The on-off switch of a toy quadcopter sits on a circuit board well below the roof. This part lets a finger work it. Heights are from the floor and x is forward from the thrust centre, in mm.

- Switch plunger: 2.5 across, at x −9.5 on the centreline, top at z 45.8. It stands 4 above the switch's body, travels 0.2 and needs 1.6 N.
- Roof opening: x −14.75 to −4.25, 17.5 wide, with rear corners well rounded. The roof's surface is near z 58.4, and its underside round the opening is at z 56.4.
- The button goes on before the roof is closed, and must not fall out afterwards.
- No build-up of tolerances may hold the switch pressed.
- The top should be easy to find by touch.
- 100,000 a year.

With only 0.2 mm of travel, the button must follow the plunger exactly, so it rides on it and nothing else. A stem reaches down from the cap and grips the top of the plunger in a 2.42 mm bore with a lead-in.

The cap's top is at z 60, about 1.6 mm proud of the roof, so a finger finds it. It has 0.25 mm of play all round in the opening.

A flange 0.7 mm wider than the cap on each side keeps it from coming out through the roof. The flange's top is at z 56.0, 0.4 mm below the roof's underside. The roof can hold the switch pressed only if scatter uses up this gap and the 0.2 mm of travel, 0.6 mm in all. Five heights add up to it: the roof, the frame that carries the board, the board, the switch and the button. Ordinary scatter is about ±0.2 mm for the roof and for the switch, ±0.15 mm for the button, and ±0.1 mm for the frame and for the board. That takes 0.75 mm at worst, so the switch can be held pressed, and the part as drawn misses this need. The flange must go 0.6 mm lower, with its top at z 55.4. The gap is then 1.0 mm, and the flange stays clear of the roof even at worst.

It is injection moulded in PP. The cap is hollow, with 0.8 mm sides and a 1 mm top, and the stem is 4.4 mm across at its root. The mould parts at the flange.

The part in build123d (millimetres):

```python
"""Power button. The cap is pressed on the switch's plunger, and the roof goes over it."""

import math
from build123d import *

CASE_WALL = 0.8  # the cap's sides, the flange and the stem
STOUT = 1.0  # the cap's top
DRAFT = 1.0
FINE_DRAFT = 0.6  # ribs and long bores
PRESS = 0.08
BUTTON_PLAN, BUTTON_Z, BUTTON_SEAT_Z = [(-14.5, 8.5, 6), (-4.5, 8.5, 1.5)], 60, 56.4
SWITCH_X = -9.5
SWITCH_H = 7
PLUNGER_D = 2.5
PLUNGER_GRIP = 3
BOARD_T = 0.8
BOARD_Z = 38
CUT = Mode.SUBTRACT


def slope(angle):
    return math.tan(math.radians(angle))


def polar(radius, angle):
    return radius * math.cos(math.radians(angle)), radius * math.sin(math.radians(angle))


def outline(corners):
    """A sketch through corners (x, y, radius), anticlockwise, to be drawn at any inset and height."""
    def wire(inset=0.0, z=0.0):
        points, runs = [Vector(c[0], c[1], z) for c in corners], []
        for k, point in enumerate(points):
            a, b = (point - points[k - 1]).normalized(), (points[(k + 1) % len(points)] - point).normalized()
            turn = math.atan2(a.cross(b).Z, a.dot(b))
            inward = Vector(-a.Y - b.Y, a.X + b.X).normalized()
            point += inward * (inset / math.cos(turn / 2))
            if len(corners[k]) < 3:
                runs.append([point])
                continue
            radius = max(corners[k][2] - inset * math.copysign(1, turn), 0.2)
            reach = radius * math.tan(abs(turn) / 2)
            runs.append([point - a * reach, point + inward * math.copysign(radius / math.cos(turn / 2) - radius, turn), point + b * reach])
        edges = []
        for run, following in zip(runs, runs[1:] + runs[:1]):
            edges += [Edge.make_three_point_arc(*run)] if len(run) > 1 else []
            edges.append(Edge.make_line(run[-1], following[0]))
        return Wire(edges)
    return wire


def plan(half):
    """The same, mirrored about the x axis."""
    return outline([(x, -y, *r) for x, y, *r in half] + [c for c in half[::-1] if c[1]])


def oblong(x0, x1, y0, y1, radius=None):
    (x0, x1), (y0, y1) = sorted((x0, x1)), sorted((y0, y1))
    return outline([(x, y, radius) if radius else (x, y) for x, y in ((x0, y0), (x1, y0), (x1, y1), (x0, y1))])


def tiers(*wires, mode=Mode.ADD):
    """A straight-sided loft through outlines."""
    add(Solid.make_loft(wires, ruled=True), mode=mode)


def pad(sketch, z0, z1, inset=0.0, draft=DRAFT, mode=Mode.ADD, edge=0.0):
    """A drafted extrusion that is widest at z0, with its far edge chamfered."""
    lean, way = abs(z1 - z0) * slope(draft), math.copysign(1, z1 - z0)
    ends = [sketch(inset + lean, z1 - way * edge), sketch(inset + lean + edge, z1)] if edge else [sketch(inset + lean, z1)]
    tiers(sketch(inset, z0), *ends, mode=mode)


def block(x0, x1, y0, y1, z0, z1, draft=0.0, mode=Mode.ADD):
    pad(oblong(x0, x1, y0, y1), z0, z1, draft=draft, mode=mode)


def turned(profile, mode=Mode.ADD, arc=360, start=0):
    """A profile (radius, z) revolved about z."""
    add(Solid.revolve(Face(Wire.make_polygon([(*polar(r, start), z) for r, z in profile])), arc, Axis.Z), mode=mode)


def boss(d, z0, z1, draft=DRAFT, mode=Mode.ADD):
    """A round boss that is d across at z0 and narrows toward z1."""
    turned([(0, z0), (d / 2, z0), (d / 2 - abs(z1 - z0) * slope(draft), z1), (0, z1)], mode)


def bore(d, z0, z1, draft=0.0, lead=0.0):
    """A hole from its mouth at z0, with a lead-in."""
    mouth = [(d / 2 + lead, z0), (d / 2, z0 + math.copysign(lead, z1 - z0))] if lead else [(d / 2, z0)]
    turned([(0, z0), *mouth, (d / 2 - abs(z1 - z0) * slope(draft), z1), (0, z1)], CUT)


FLANGE_Z = BUTTON_SEAT_Z - 0.4  # clear of the roof, but must be 1.0 below it, so that no tolerance holds the switch pressed

top = BOARD_Z + BOARD_T + SWITCH_H
with BuildPart() as button:
    pad(plan(BUTTON_PLAN), FLANGE_Z, BUTTON_Z, edge=0.5)
    pad(plan(BUTTON_PLAN), FLANGE_Z - CASE_WALL, FLANGE_Z, -0.7, 0)
    pad(plan(BUTTON_PLAN), BUTTON_SEAT_Z - 2, BUTTON_Z - STOUT, CASE_WALL, mode=CUT)
    with Locations((SWITCH_X, 0)):
        boss(PLUNGER_D + 2 * CASE_WALL + 0.3, BUTTON_Z - 0.5, top - PLUNGER_GRIP, FINE_DRAFT)
        bore(PLUNGER_D - PRESS, top - PLUNGER_GRIP, top, lead=0.3)
        bore(PLUNGER_D - 0.5, top, BUTTON_Z - STOUT, FINE_DRAFT)
    block(SWITCH_X - 0.3, SWITCH_X + 0.3, -7, 7, BUTTON_Z - 0.15, BUTTON_Z + 1, mode=CUT)

result = button.part
```
